Design the hub at the end of a welded boom that turns, with its axle, between the two tines of a fork. Each boom has one at each end, with parallel axes, so 240 a year.

Heights are from the hub's end that carries the stops.
- The tines are 181 apart.
- The axle is 34.98 mm. It has a flat 56 long, centred at 88.5 and 16 from the axis, for an M10 set screw that keeps it from turning.
- A boom tube, 140 high and 60 wide, is welded on from 32 to 172.
- Two stop collars, bore 80.05 and 12 thick, sit at 1 to 13 and 14.5 to 26.5. Each has two 8 mm dowels that point inward and end at radius 31, and must be resettable in 30° steps.
- Worst moment across the axle 4,000 N m. Worst blow on a collar 860 N m.

A round S355 piece, turned and drilled, suits both the weld and the collars. The outside is 80, for their 80.05 bore, and the length is 177, which leaves 2 mm to each tine.

Welding will distort the bore, so it starts with stock. The ends are faced afterwards, and the bore is reamed in one jig that holds both hubs parallel. To keep that cut short, the axle touches only a 30 mm land at each end, and the middle is relieved to 46. The lands' centres are 147 apart: 4,000 / 0.147 = 27 kN, or 26 MPa on 35 x 30 mm.

Each collar gets a ring of twelve 8.2 mm holes, 30° apart and 10 deep, centred at heights 7 and 20.5. The dowels bear from radius 31 to 40; at the middle, 35.5, the blow puts 12.1 kN on each of two dowels, about 170 MPa on 8 x 9 mm of the hole's wall.

The M10 thread enters at 107, within the flat, through 17 mm of wall.

CAD program (CadQuery, mm):

```python
"""Swing housing."""

import cadquery as cq

BEARING_D = 35
HOUSING_D = 80
HOUSING_L = 177
HOUSING_SET = 70
HOUSING_LAND, HOUSING_RELIEF, LAND_LEAD = 30, 46, 1  # the axle sits in a land at each end; both are reamed in one stroke after welding
COLLAR_T = 12
COLLAR_LEVELS = (1, 2.5 + COLLAR_T)  # from the housing's end
KEY_PITCH = 30
KEY_HOLE = 8.2
KEY_DEEP = 10
HOUSING_TAP = 10

# half section of one end, from the relief to the outside
end = [
    (HOUSING_RELIEF / 2, HOUSING_LAND),
    (BEARING_D / 2 + LAND_LEAD, HOUSING_LAND),
    (BEARING_D / 2, HOUSING_LAND - LAND_LEAD),
    (BEARING_D / 2, 0.5),
    (BEARING_D / 2 + 0.5, 0),
    (HOUSING_D / 2 - 1, 0),
    (HOUSING_D / 2, 1),
]
other_end = [(r, HOUSING_L - z) for r, z in reversed(end)]
housing = cq.Workplane("XZ").polyline(end + other_end).close().revolve(360, (0, 0), (0, 1))

# threads at their major diameter
housing_tap = (
    cq.Workplane("XZ", origin=(0, -HOUSING_D / 2, HOUSING_L - HOUSING_SET))
    .circle(HOUSING_TAP / 2)
    .extrude(-((HOUSING_D - HOUSING_RELIEF) / 2 + 1))
)
housing = housing.cut(housing_tap)

# blind holes with the drill's point
key_hole = (
    cq.Workplane("XY")
    .polyline([(0, 0), (0, KEY_HOLE / 2), (-KEY_DEEP, KEY_HOLE / 2), (-KEY_DEEP - 0.3 * KEY_HOLE, 0)])
    .close()
    .revolve(360, (0, 0), (1, 0))
    .val()
)
for z in COLLAR_LEVELS:
    key_holes = (
        cq.Workplane("XY", origin=(0, 0, z + COLLAR_T / 2))
        .polarArray(HOUSING_D / 2, KEY_PITCH / 2, 360, 360 // KEY_PITCH)
        .eachpoint(lambda loc: key_hole.moved(loc), True)
    )
    housing = housing.cut(key_holes)

result = housing
```
